When a breaker's pole opens, the last contact to part draws an arc. This piece holds the fixed arcing contact and leads the arc up into the stack of splitter plates.

Datum: top face (z = 0) and front end (y = 0, rearward) of a copper bar 50 wide; x = 0 at its middle.

- Bar: two M5 threads at x = ±18, y = 13.5.
- Arcing contact: 18 x 10 x 2.5, brazed on, its back at y = 0 and its middle at z = 12. Two fingers press on it with 38 N each.
- Last splitter plate: rear face at y = 9, from z = 33 to 107. Its lower edge has a V, 50 wide at the mouth and 4 wide 26 mm higher.
- The arc must be able to climb behind that plate.
- Room: walls at y = 20.5, and at y = 16.5 above z = 25; 60 wide.
- 12,000 pieces a year.

A blanked and bent strip does all three jobs: foot, contact face and horn. It is copper ETP, 3 mm thick, for conduction, and silver plated once the contact is brazed on.

The foot lies on the bar under two M5 screws. The strip then turns up at y = 0, and the bend ends at z = 6, so the contact, from z = 7 to 17, sits on flat metal. Here the strip is 58 wide. The fingers' 76 N at a height of 12 mm bend it with 76 x 12/87 = 10 MPa.

Above z = 16 it narrows to a horn 22 wide, which passes through the V of the last plate. The horn slants back by 10 mm and then stands upright behind that plate, up to z = 77. The gap there is only about 1 mm, so the bends need a gauge.

The model, in OpenSCAD:

```openscad
// Arc runner. A foot on the upper bar, a face for the fixed arcing contact, and a horn into the chute.
// Drawn at its place in the breaker: the brief's datum (y = 0, z = 0) lies at y = 184.5, z = 213 here.

$fn = 96;
eps = 0.01;

SIDES = [-1, 1];
CLEAR_5 = 5.5;  // clearance hole
CHAMBER_Y = [95, 205];
BAR_T = 10;
UPPER_Z = 208;
CONTACT_Y = 182;
TIP_T = 2.5;
CONTACT_W = 60;
CONTACT_BLOCK_T = 20;
CONTACT_SEAT = CONTACT_Y + TIP_T + CONTACT_BLOCK_T;
RUNNER_T = 3;
RUNNER_SCREWS = [for (s = SIDES) [s * 18, 198]];
// of the arc runner
HORN_W = 22;
HORN_Y = 196;
HORN_Z = [229, 290];
HORN_SLANT = [234, 252];

function polar(radius, angle, centre = [0, 0]) = centre + radius * [cos(angle), sin(angle)];

function heading(a, b) = atan2(b[1] - a[1], b[0] - a[0]);

// The arc round one bend of a sheet, on its left (side = 1) or right (side = -1) face.
function bend(thickness, radius, before, corner, after, side, steps = 24) =
    let (
        into = heading(before, corner),
        turn = (heading(corner, after) - into + 540) % 360 - 180,
        way = sign(turn),
        middle = radius + thickness / 2,
        centre = polar(way * middle / cos(turn / 2), into + 90 + turn / 2, corner)
    )
    [for (i = [0:steps])
        polar(middle - way * side * thickness / 2, into + turn * i / steps - way * 90, centre)];

// One face of a bent sheet, from the start of its path to the end.
function face(thickness, radius, path, side) =
    let (n = len(path))
    concat(
        [polar(side * thickness / 2, heading(path[0], path[1]) + 90, path[0])],
        [for (i = [1:n - 2]) each bend(thickness, radius, path[i - 1], path[i], path[i + 1], side)],
        [polar(side * thickness / 2, heading(path[n - 2], path[n - 1]) + 90, path[n - 1])]
    );

// The section of a bent sheet along its middle line, with this inside radius.
module strip(thickness, radius, path) {
    left = face(thickness, radius, path, 1);
    right = face(thickness, radius, path, -1);
    polygon(concat(right, [for (i = [len(left) - 1:-1:0]) left[i]]));
}

module rounded_rectangle(size, radius) {
    offset(r = radius)
        square([size[0] - 2 * radius, size[1] - 2 * radius], center = true);
}

t = RUNNER_T;
y = CONTACT_Y + TIP_T + t / 2;
z = UPPER_Z + BAR_T / 2 + t / 2;
shoulder = HORN_Z[0];
top = HORN_Z[1];
low = HORN_SLANT[0];
high = HORN_SLANT[1];

module runner() {
    difference() {
        rotate([90, 0, 90])
            linear_extrude(CONTACT_W - 2, center = true)
                strip(t, t, [[CONTACT_SEAT, z], [y, z], [y, low], [HORN_Y, high], [HORN_Y, top]]);

        // Shoulders beside the horn
        for (s = SIDES)
            translate([s * (HORN_W / 2 + CONTACT_W) / 2, CHAMBER_Y[1], (shoulder + top + t) / 2])
                rotate([90, 0, 0])
                    linear_extrude(CHAMBER_Y[1] - CONTACT_Y)
                        rounded_rectangle([CONTACT_W - HORN_W / 2, top + t - shoulder], 2);

        // Screw holes in the foot
        for (p = RUNNER_SCREWS)
            translate([p[0], p[1], z])
                cylinder(d = CLEAR_5, h = t + 2 * eps, center = true);
    }
}

runner();
```
